A breaker's contact is held closed by a knee of two struts, a plastic link and this coupler. On a fault the knee folds. Sizes are in mm; z runs across the pole from the contact lever's middle.

- Knee joint: a slot in the link, 1.3 wide, z −1.1 to 3
- Far joint, 6 from the knee: 1.3 bores through the contact lever (z −0.75 to 0.75) and a rocker (z 0.95 to 3.9)
- Both joints turn freely
- Stop: a nose on the link, 0.6 beside the line between the joints, 2.3 to 3.8 from the knee and z 3 to 6.2; the coupler rests on it when closed
- The joints can be connected only above z = 3.9
- Limits: a cover at z = 6.6, a moving lever at z = −3.9
- Load: 9.3 N of thrust between the joints
- Yearly need: 2,000,000

Two pins and a bar between them can be one piece here: a U bent from 1.2 mm wire. Its legs are the pivots, 6 mm apart, with 0.1 mm of play in the bores.

The bridge lies at z = 5.8, 0.2 mm under the cover, so the cover keeps the legs in their holes. The bends have a radius of 1.8 mm on the wire's centreline and end at z = 4. The legs are therefore straight in every bore. Between the bends, 2.4 mm of straight wire meets the link's nose.

Each leg is 8 mm long and ends at z = −2.2, well through the contact lever and 1.7 mm short of the lever behind.

The thrust acts beside the bridge, so it bends the wire. In the bridge that is 9.3 × 5.8 / (π × 1.2³ / 32) = 320 MPa. On the inside of the bends, whose radius is only 1.5 times the wire's diameter, it is 1.33 times as much, about 420 MPa, which drawn stainless 304 carries. It also needs no plating that would wear off in the bores.

CAD program (CadQuery, mm):

```python
"""Coupler. The origin is where the knee's axis meets the bridge's middle line: z = 0 here is z = 5.8 in the brief."""

import cadquery as cq

COUPLER_L = 6
COUPLER_D = 1.2
COUPLER_R = 1.8
COUPLER_LEG = 8

path = (
    cq.Workplane("XZ")
    .moveTo(0, -COUPLER_LEG)
    .lineTo(0, -COUPLER_R)
    .tangentArcPoint((COUPLER_R, 0), relative=False)
    .lineTo(COUPLER_L - COUPLER_R, 0)
    .tangentArcPoint((COUPLER_L, -COUPLER_R), relative=False)
    .lineTo(COUPLER_L, -COUPLER_LEG)
)

coupler = (
    cq.Workplane("XY", origin=(0, 0, -COUPLER_LEG))
    .circle(COUPLER_D / 2)
    .sweep(path)
)

result = coupler
```
